A toy robot's head is split level, and this is its lower half. It closes the head from below and holds the speaker.

Measure x from the mid-plane, y forward from the rear face, and depth down from the split. At the split the outline must match the upper half: 33.4 mm half width at y 36, blunt face at y 55.8. Round the back and flanks, as far as y 40.7, the upper half's wall is rebated from inside: 0.95 mm of it is left, over a height of 1.05 mm. The eyes sit low in the upper half, from about y 40 forward, so nothing may stand up there.

Two body ears, 8 mm wide, at x ±19, y 7.2 reach in at the split, with their underside 2 mm below it. A 2.6 by 16 mm screw at each, driven from below, clamps chin, ears and upper half; its head seats 4 mm below the split. The speaker is 28 mm across and 5 mm high, with a 2 mm rim, and plays downward.

The floor is 49 mm below the split; stay 25 mm clear of it. The part is visible and painted. 100,000 a year.

The chin is a bowl 16 mm deep with walls of about 2 mm, which leaves 33 mm to the floor. ABS moulds well at that wall and takes the paint.

The speaker drops into a ring on the bottom and rests by its rim on a step, 1 mm above the grille, so the cone is free. Glue round the rim keeps the speaker there. The ring's bore flares 5° to lead it in. The grille is 21 holes of 3 mm, about 148 mm² open. The mould halves shut off against each other in them, so they need no slides.

Two wells let the screw heads up to a 2 mm seat under the ears. Notches in the rear wall pass the ears with 0.3 mm each side.

A web 8 mm wide joins each well to the rear wall and stops 0.3 mm under the ear. Without it a slit would be left there, about 0.8 mm wide at the top and closed some 7 mm down. The mould's core would need a feather edge of steel in it, which soon breaks. The slit runs on round the outer rear corner, so a web of 6 mm would leave part of it. With the web the plastic is over 4 mm thick behind the well and may sink a little, but on the rear face, which is turned to the body.

A lip 0.95 mm high locates the upper half from inside. It runs round the back and flanks and stops at y 40, short of the eyes.

The part in CadQuery (millimetres):

```python
"""Chin. The split is at z = 49 and the rear face at y = -45.8; the face looks toward -y."""

import math
import cadquery as cq

DRAFT = 0.6  # on ribs, bosses and bores
WALL = 2
PLAY = 0.2  # on the diameter of the speaker's seat
SCREW_HOLE = 2.9
WELL_D = 5.8  # room for a screw's head and its driver
SEAM_Z = 49
NECK_Y = -45.5
LIP = 1.05
LIP_HIGH = 0.95
TONGUE_X = 19
TONGUE_Y = -53
TONGUE_W = 8
HEAD_BACK = NECK_Y - 0.3
HEAD = [(SEAM_Z, 33.4, -101.6, HEAD_BACK, -82, 2.3), (58, 33, -100.4, -46, -82, 2.5), (67, 32.4, -97.6, -46.2, -81.5, 2.8), (75, 31, -93.8, -46.4, -80, 3),
        (81, 28.6, -89.6, -46.6, -78, 3.2), (84.4, 24.5, -85, -46.8, -75, 3.4), (86, 15, -78.5, -47.6, -70, 3.4)]
CHIN = [HEAD[0], (44, 32.4, -99.2, -46, -81, 2.3), (39, 30.4, -95, -46.3, -79, 2.4), (35, 27, -89.5, -47, -76, 2.6), (33, 21, -84, -48.2, -72, 2.8)]
BACK_FULLNESS, HEAD_TAPER = 10, 4.5
HEAD_LIP_Y = -86  # the lip stops short of the eyes
SPEAKER_Y = -66
SPEAKER_D = 28
SPEAKER_RIM = 2
SIDES = {-1: "right", 1: "left"}


def even(rows):
    """Rows at even steps, on curves that pass through the given ones and never overshoot them: a loft through uneven sections bulges."""
    steps = [math.hypot(b[0] - a[0], max(abs(v - u) for u, v in zip(a[1:4], b[1:4]))) for a, b in zip(rows, rows[1:])]
    rates = [[(v - u) / h for u, v in zip(a, b)] for a, b, h in zip(rows, rows[1:], steps)]
    slopes = [rates[0], *([2 * p * q / (p + q) if p * q > 0 else 0 for p, q in zip(a, b)] for a, b in zip(rates, rates[1:])), rates[-1]]
    out, count = [], min(max(round(sum(steps) / 15), 20), 40)
    for i in range(count):
        s, k = i * sum(steps) / (count - 1), 0
        while k < len(steps) - 1 and s > steps[k]:
            s, k = s - steps[k], k + 1
        t, h = s / steps[k], steps[k]
        out.append([(1 + 2 * t) * (1 - t) ** 2 * a + t * (1 - t) ** 2 * h * p + t * t * (3 - 2 * t) * b + t * t * (t - 1) * h * q
                    for a, b, p, q in zip(rows[k], rows[k + 1], slopes[k], slopes[k + 1])])
    return out


def head_plan(z, half, face, back, widest, fullness, inset=0.0):
    """The head's outline at height z: a blunt face, flanks that narrow toward the neck and a flat back."""
    edges = []
    for n, length, taper in ((BACK_FULLNESS, back - widest - inset, HEAD_TAPER), (fullness, face - widest + inset, 0)):
        rays = [(math.cos(k * math.pi / 24), math.sin(k * math.pi / 24)) for k in range(25)]
        unit = [(c / (r := (abs(c) ** n + abs(s) ** n) ** (1 / n)), abs(s) / r) for c, s in rays]
        points = [cq.Vector((half - inset - taper * v**1.6) * u, widest + v * length, z) for u, v in unit]
        tangents = [cq.Vector(0, way * length * math.pi / 24, 0) for way in (1, -1)]
        edges.append(cq.Edge.makeSpline(points, tangents=tangents, parameters=list(range(25)), scale=False))
    return cq.Wire.assembleEdges(edges)


def head_skin(side, wall=0.0):
    """The head (side 1) or the chin (side -1), or with wall the room in it, which reaches 1 past the seam."""
    rows = HEAD if side > 0 else CHIN
    start, high = SEAM_Z - side * bool(wall), rows[-1][0] - SEAM_Z
    rows = even([(start + (z - SEAM_Z) * (rows[-1][0] - side * wall - start) / high, *row) for z, *row in rows])
    return cq.Workplane(obj=cq.Solid.makeLoft([head_plan(*row, wall) for row in rows]))


def lean(length, draft=DRAFT):
    return abs(length) * math.tan(math.radians(draft))


def cone(start, end, d, draft=DRAFT):
    """A boss or hole of diameter d at start that narrows toward end; a negative draft widens it."""
    start = cq.Vector(start)
    way = cq.Vector(end) - start
    if draft:
        solid = cq.Solid.makeCone(d / 2, d / 2 - lean(way.Length, draft), way.Length, start, way)
    else:
        solid = cq.Solid.makeCylinder(d / 2, way.Length, start, way)
    return cq.Workplane(obj=solid)


def pad(x, y, z, draft=DRAFT):
    """A block over the ranges x and y at z[0] that narrows toward z[1]."""
    wires = []
    for h, s in ((z[0], 0), (z[1], lean(z[1] - z[0], draft))):
        corners = [(x[0] + s, y[0] + s, h), (x[1] - s, y[0] + s, h), (x[1] - s, y[1] - s, h), (x[0] + s, y[1] - s, h)]
        wires.append(cq.Wire.makePolygon([cq.Vector(*p) for p in corners], close=True))
    return cq.Workplane(obj=cq.Solid.makeLoft(wires, True))


def span(middle, width):
    return middle - width / 2, middle + width / 2


def before(y, side):
    """All in front of a wall at y that leans back from the seam."""
    return pad((-150, 150), (-150, y), (SEAM_Z - side * 2, SEAM_Z + side * 60), -DRAFT)


def tongue_notch(s, z):
    return pad(span(s * TONGUE_X, TONGUE_W + 0.6), (HEAD_BACK - 5, HEAD_BACK + 1), (SEAM_Z + (SEAM_Z - z), z))


def head_lip(inset, z0, z1):
    return cq.Workplane(obj=cq.Solid.extrudeLinear(head_plan(z0, *HEAD[0][1:], inset), [], cq.Vector(0, 0, z1 - z0)))


SPEAKER_Z = CHIN[-1][0] + WALL + 1

bottom, inner = CHIN[-1][0], head_skin(-1, WALL / 2)
chin = (
    head_skin(-1)
    .union(head_lip(LIP, SEAM_Z - 0.5, SEAM_Z + LIP_HIGH).cut(before(HEAD_LIP_Y, 1)))
    .cut(head_skin(-1, WALL))
)

# The speaker lies on a step in a ring, over the grille
grille = (
    cq.Workplane("XY", origin=(0, SPEAKER_Y, bottom))
    .circle(1.5)
    .polarArray(4.8, 0, 360, 6)
    .circle(1.5)
    .polarArray(9.6, 0, 360, 14)
    .circle(1.5)
    .extrude(WALL + 0.5)
)
chin = (
    chin.union(cone((0, SPEAKER_Y, bottom + 1), (0, SPEAKER_Y, SPEAKER_Z + 1.5), SPEAKER_D + 2.6))
    .cut(cone((0, SPEAKER_Y, SPEAKER_Z), (0, SPEAKER_Y, SPEAKER_Z + 2), SPEAKER_D + PLAY, -5))
    .cut(cone((0, SPEAKER_Y, bottom + WALL - 0.1), (0, SPEAKER_Y, SPEAKER_Z), SPEAKER_D - 2 * SPEAKER_RIM, 0))
    .cut(grille)
)

for s in SIDES:
    x, top = s * TONGUE_X, SEAM_Z - WALL
    boss = cone((x, TONGUE_Y, top), (x, TONGUE_Y, bottom), WELL_D + 2.4, -DRAFT).intersect(inner)
    # web to the rear wall, clear of the ear: a slit here would need a feather edge in the mould
    web = pad(span(x, TONGUE_W), (TONGUE_Y, HEAD_BACK), (bottom, top - 0.3)).intersect(inner)
    notch = tongue_notch(s, top - 0.2).cut(cone((x, TONGUE_Y, top), (x, TONGUE_Y, bottom), WELL_D + 2.5, 0))
    chin = (
        chin.union(boss)
        .union(web)
        .cut(cone((x, TONGUE_Y, top - WALL), (x, TONGUE_Y, bottom - 1), WELL_D - 0.2, -DRAFT))
        .cut(cone((x, TONGUE_Y, top + 1), (x, TONGUE_Y, top - WALL), SCREW_HOLE, 0))
        .cut(notch)
    )

result = chin
```
